This is the outer wall of a melting furnace's chamber: it holds soft insulation 175 mm across, stands round a 175 mm bottom disc, and may reach 245 °C. Heights run from its lower edge and angles from the front: a clamping ring with a 178.2 mm bore slips over the top, its underside 189.2 mm up, and is held by 3.5 mm tapping screws at 45°, 135°, 225° and 315°, 181 mm up; it must press on the lining alone. A guard is held by M5 screws at 0° and ±119.2°, 24.3 and 162.3 mm up, a 44 mm wide hinge post for a 5 N lid is fixed at the rear, and 3,000 shells are needed a year.

A plain cylinder at 245 °C with little load suits thin steel. The blank is 1.2 mm DC01, laser cut with all its holes, then rolled and seam welded, with the seam at the rear where the hinge post hides it.

The bore is 175 mm, to fit lining and bottom disc. The outside is then 177.4 mm, and the clamping ring slips over it with 0.4 mm a side.

The height of 187 mm leaves 2.2 mm under the ring. The ring can therefore pull down onto the lining without meeting the steel edge.

An M5 thread has a pitch of 0.8 mm, so this wall would hold only one and a half turns. The guard's six holes are 7 mm, for rivet nuts. The ring's four holes are 2.7 mm pilots, in which tapping screws cut their own thread.

CAD program (OpenSCAD, mm):

```openscad
// Shell.

$fn = 96;

T = 1.2;
BASE_H = 100;
FOOT_H = 12;
PILLAR_L = 20;
PLATE_T = 1.5;
SPACER_L = 9;
SHELL_D = 177.4;
SHELL_H = 187;
RING_T = 0.8;
RING_SCREWS = [45, 135, 225, 315];
RING_SCREW_DROP = 9;
GUARD_D = 200;
GUARD_H = 198;
GUARD_T = 1;
GUARD_Z = 138;
GUARD_PITCH = 23;
GUARD_NUT_HOLE = 7;
PILOT = 2.7;  // for 3.5 tapping screws
COLLAR_STEP = 14;
FLOOR_H = 30;
FLOOR_SEAT = 6.5;
CARRIER_H = 142.5;
GASKET_FITTED = 8;
MID_Z = FOOT_H + T + BASE_H / 2;
DECK_Z = MID_Z + BASE_H / 2;
PLATE_Z = DECK_Z + PILLAR_L;
SHELL_Z = PLATE_Z + PLATE_T + SPACER_L;
HEARTH_Z = SHELL_Z + T + FLOOR_H;
CARRIER_Z = HEARTH_Z - FLOOR_SEAT;
COLLAR_Z = CARRIER_Z + CARRIER_H + GASKET_FITTED;
RING_Z = COLLAR_Z + COLLAR_STEP + RING_T;
GUARD_STEP = GUARD_PITCH / (GUARD_D / 2 - GUARD_T / 2) * 180 / PI;
GUARD_SCREWS = [for (k = [0, 9, -9], row = [-3, 3]) [k * GUARD_STEP, row * GUARD_PITCH]];  // angle, height from the middle
GUARD_MID = GUARD_Z + GUARD_H / 2;
SHELL_HOLES = concat(
    [for (s = GUARD_SCREWS) [s[0], GUARD_MID + s[1] - SHELL_Z, GUARD_NUT_HOLE]],
    [for (a = RING_SCREWS) [a, RING_Z - RING_SCREW_DROP - SHELL_Z, PILOT]]
);
eps = 0.01;

// A place on a cylinder, facing outward; the angle counts from the front.
module radial(angle, r, z) {
    rotate([0, 0, angle])
        translate([0, -r, z])
            rotate([90, 0, 0])
                children();
}

module hole(d, depth) {
    translate([0, 0, -depth])
        cylinder(d = d, h = depth + eps);
}

module tube(d, bore, length) {
    difference() {
        cylinder(d = d, h = length);
        translate([0, 0, -eps])
            cylinder(d = bore, h = length + 2 * eps);
    }
}

difference() {
    tube(SHELL_D, SHELL_D - 2 * T, SHELL_H, $fn = 360);
    for (h = SHELL_HOLES)
        radial(h[0], SHELL_D / 2, h[1])
            hole(h[2], 2 * T);
}
```
